In a crawler's camera lift a motor turns a screw that pulls on a lever. This part holds the screw's thrust bearing against the motor's mounting plate.

Take the plate's face as datum. The bearing is 12 × 24 × 10 mm; its last 1 mm enters a recess in the plate, which centres it, and the other 9 mm are yours to hold. The pull is away from the plate, up to 1,160 N. A retaining ring on the screw, 17 mm across, turns just in front of the bearing.

The plate is 28 wide and 30 high with four M3 threads at ±10.8, ±10.8 from the screw's axis. The lever, 15 mm wide and in line with the screw, swings to within 12 mm of the plate's face. The unit moves in a channel 30 mm wide, but the two blocks that carry its swing pins stand only 28.2 mm apart, and reach 8 mm forward of the plate's face. It is dry inside. One per crawler, 240 a year.

The pull tries to draw the bearing off the plate, so the part is a cap with a shoulder. I mill it from 6061 as a 28 × 28 mm block, 11 mm thick. That clears the lever by 1 mm and the channel by 1 mm a side, but the swing pins' blocks by only 0.1 mm a side. So the width may come out under 28 mm but never over, and the part is set flush with the plate's sides before its screws are tightened.

A 23.99 mm bore, 9 mm deep, takes the bearing with a light press. The remaining 2 mm is the shoulder, open to 20.5 mm so that the screw's retaining ring turns freely. It bears on the outer ring over 122 mm², which makes 9.5 MPa at 1,160 N, and shears with 1,160 / (π × 24 × 2) = 8 MPa.

Four M3 screws pass through the corners and take 290 N each. Their heads stand 3 mm in front of the block, but 16.1 mm apart, so the lever passes between them with 0.5 mm a side. Their holes leave about 1.5 mm of wall to the bore and to the outside. That is thin, but the load runs along the screws and not across those walls.

The part in build123d (millimetres):

```python
"""Screw cradle. Holds the screw's bearing against the motor's plate.

z runs along the screw's axis towards the motor, and the plate's face lies at z = 35.5.
"""

import math
from copy import deepcopy
from build123d import *

SCREW_BEARING, SCREW_BEARING_AT = (12, 24, 10), 26.5
CRADLE_HALF = 14
CRADLE_FRONT = 24.5
CRADLE_BACK = 35.5
CLEARANCE = {1.6: 1.8, 2: 2.4, 2.5: 2.9, 3: 3.4, 4: 4.5, 5: 5.5, 6: 6.6}
LIGHT_PRESS = 0.01
Z = Vector(0, 0, 1)
SIDES = (1, -1)
CUT = Mode.SUBTRACT


def both(points):
    """The points, then their mirror images across x = 0."""
    return [(s * x, y, z) for s in SIDES for x, y, z in points]


def at(point, way=Z, across=None):
    return Location(Plane(origin=point, x_dir=across, z_dir=way))


CRADLE_SCREWS = both([(10.8, s * 10.8, CRADLE_BACK) for s in SIDES])


def outline(plane, corners):
    """A sketch through corners (u, v); a third number rounds that corner."""
    with BuildSketch(plane) as sketch:
        Polygon(*[c[:2] for c in corners], align=None)
        for corner in corners:
            if len(corner) > 2:
                fillet(sketch.vertices().sort_by_distance((*corner[:2], 0))[0], corner[2])
    return sketch.sketch


def rounded(u0, u1, v0, v1, radius):
    return [(u0, v0, radius), (u1, v0, radius), (u1, v1, radius), (u0, v1, radius)]


def prism(plane, corners, amount, mode=Mode.ADD):
    extrude(outline(plane, corners), amount, dir=plane.z_dir, mode=mode)


def spun(profile):
    """The solid that a profile of (radius, z) sweeps about z."""
    corners = [p for p, q in zip(profile, profile[1:] + profile[:1]) if math.dist(p, q) > 1e-6]
    return Solid.revolve(Face(Wire.make_polygon([(r, 0, z) for r, z in corners])), 360, Axis.Z)


def holes(points, way, steps, lead=0.0, point=180):
    """Stepped holes into a face that looks along way: (diameter, depth) from the mouth down, a lead-in, and the drill's point angle."""
    wall, above = [], 0
    for d, depth in steps:
        wall += [(d / 2, -above), (d / 2, -depth)]
        above = depth
    wall[:1] = [(wall[0][0] + lead, 0), (wall[0][0], -lead)]
    cutter = spun([(0, 0), *wall, (0, -above - wall[-1][0] * math.tan(math.radians(90 - point / 2)))])
    add([at(p, way) * deepcopy(cutter) for p in points], mode=CUT)


with BuildPart() as cradle:
    prism(Plane.XY.offset(CRADLE_FRONT), rounded(-CRADLE_HALF, CRADLE_HALF, -CRADLE_HALF, CRADLE_HALF, 2), CRADLE_BACK - CRADLE_FRONT)
    holes([(0, 0, CRADLE_BACK)], Z, [(SCREW_BEARING[1] - LIGHT_PRESS, CRADLE_BACK - SCREW_BEARING_AT), (20.5, CRADLE_BACK - CRADLE_FRONT)], lead=0.4)  # bearing 3901
    holes(CRADLE_SCREWS, Z, [(CLEARANCE[3], CRADLE_BACK - CRADLE_FRONT)])

result = cradle.part
```
